In a gripper for microplates, two of these slide toward each other on a pair of level rods, 5.9 mm thick and 62 mm apart, each in two bronze bushes of 6 x 8 x 20 mm. Taking the rods' height, the middle between them and the jaw's outer face as datum: a finger holder bolts to that face with M4 screws at ±11 mm, 10 mm up, and a 3 mm dowel 0.5 mm up; a toothed rack hangs on a flat 7 mm down, 8.1 mm to one side, on an M3 screw 9.9 mm in and dowels 3.2 and 16.7 mm in; and two springs hook on 3 mm pins at ±23.5 mm, 4 mm in. One of the two jaws also carries the home sensor's flag, a 3 mm pin 30 mm long, pressed in flush with the outer face and pointing inward, 27 mm to the side away from the rack and 16 mm up. A ceiling lies 20.2 mm up, and the jaw moves 7.05 mm between stops 27.05 mm apart; springs pull with up to 4.4 N and the motor with 15.5 N, while the plate pushes back 47 mm below the rods. Yearly need: 600.

A plate that pushes back 47 mm below the rods tries to tilt the jaw, so guide length matters most. The stops leave exactly 20 mm, and the bushes fill it. Their 0.1 mm of play over 20 mm lets the pads move about 0.2 mm, which the springs take up.

I mill it from a 6061 block and ream both bush seats in one clamping, so that they are parallel; otherwise the jaw would bind on its two rods.

Only three places need the full length: the two bush housings, 12 mm across with 2 mm of wall, and a bar between them that carries the rack. The rest is a web 8 mm thick, which is enough for the M4 threads of the finger holder and keeps the moving mass low. Its top ends 19.5 mm up, under the ceiling. The dowels place the rack, so its screw only clamps. The springs' pins go into the web from below.

The part in CadQuery (millimetres):

```python
"""Jaw."""

import math
import cadquery as cq

ROD_X = 31
FINGER_Y = 45.15
HOLDER_T = 7.5
JAW_Y, JAW_L, JAW_WEB, JAW_BOTTOM = FINGER_Y - HOLDER_T, 20, 8, -7
MODULE = 0.5
PINION_TEETH = 18
PINION_R = MODULE * PINION_TEETH / 2
SPRING_X = 23.5
SPRING_Y = JAW_Y - JAW_WEB / 2
YOKE_H = 6
PRESS = -0.02
DOWEL_GRIP = 5
BOTH = (-1, 1)

GRIP_FLAG = (-27, YOKE_H + 10)
HOLDER_SCREWS = [(x, 10) for x in (-11, 11)]
HOLDER_DOWEL = (0, 0.5)
RACK_SCREW = (PINION_R + 3.6, 27.75)
RACK_DOWELS = [(PINION_R + 3.6, y) for y in (21, 34.5)]
SPRING_POSTS = [(x * SPRING_X, SPRING_Y) for x in BOTH]


def mirrored(half):
    """The whole outline from its right half."""
    return [*half, *[(-x, z) for x, z in reversed(half)]]


def drill(d, depth, lead=0):
    """A blind hole upward from the origin, with the drill's point and a lead-in if asked for."""
    r = d / 2
    mouth = [(r + lead, 0), (r, lead)] if lead else [(r, 0)]
    tip = depth + r / math.tan(math.radians(59))
    return (
        cq.Workplane("XZ")
        .polyline([(0, 0), *mouth, (r, depth), (0, tip)])
        .close()
        .revolve(360, (0, 0, 0), (0, 1, 0))
    )


web = (
    cq.Workplane("XZ")
    .polyline(mirrored([(ROD_X + 7, JAW_BOTTOM), (ROD_X + 7, 5), (ROD_X + 0.5, 19.5)]))
    .close()
    .extrude(JAW_WEB)
)
web = web.edges("|Y").edges(">>Z[1]").fillet(6)
web = web.edges("|Y").edges("<Z").fillet(5)
web = web.edges("|Y").edges(">Z").fillet(3)

rod_bosses = cq.Workplane("XZ").pushPoints([(x * ROD_X, 0) for x in BOTH]).circle(6).extrude(JAW_L)
rack_seat = (
    cq.Workplane("XZ")
    .center((3.5 + 13) / 2, JAW_BOTTOM / 2)
    .rect(13 - 3.5, -JAW_BOTTOM)
    .extrude(JAW_L)
    .edges("|Y")
    .fillet(1)
)
part = web.union(rod_bosses).union(rack_seat)

# Holes along the rods
part = (
    part.copyWorkplane(cq.Workplane("XZ", origin=(0, -JAW_L, 0)))
    .pushPoints([(x * ROD_X, 0) for x in BOTH])
    .cskHole(8 + PRESS, 8 + PRESS + 2 * 0.3, 90)
    .pushPoints(HOLDER_SCREWS)
    .hole(4)
    .pushPoints([HOLDER_DOWEL, GRIP_FLAG])
    .hole(3 + PRESS)
)

# Holes from below; the local y runs towards the near end
underside = cq.Workplane(cq.Plane(origin=(0, 0, JAW_BOTTOM), xDir=(1, 0, 0), normal=(0, 0, -1)))
part = (
    part.copyWorkplane(underside)
    .pushPoints([(RACK_SCREW[0], JAW_Y - RACK_SCREW[1])])
    .hole(3, -JAW_BOTTOM)
    .pushPoints([(RACK_DOWELS[0][0], JAW_Y - RACK_DOWELS[0][1])])
    .cskHole(3 + PRESS, 3 + PRESS + 2 * 0.3, 90, -JAW_BOTTOM)
)
x, y = RACK_DOWELS[1]
part = part.cut(drill(3 + PRESS, DOWEL_GRIP + 1, lead=0.3).translate((x, y - JAW_Y, JAW_BOTTOM)))
for x, y in SPRING_POSTS:
    part = part.cut(drill(3 + PRESS, 7).translate((x, y - JAW_Y, JAW_BOTTOM)))

result = part
```
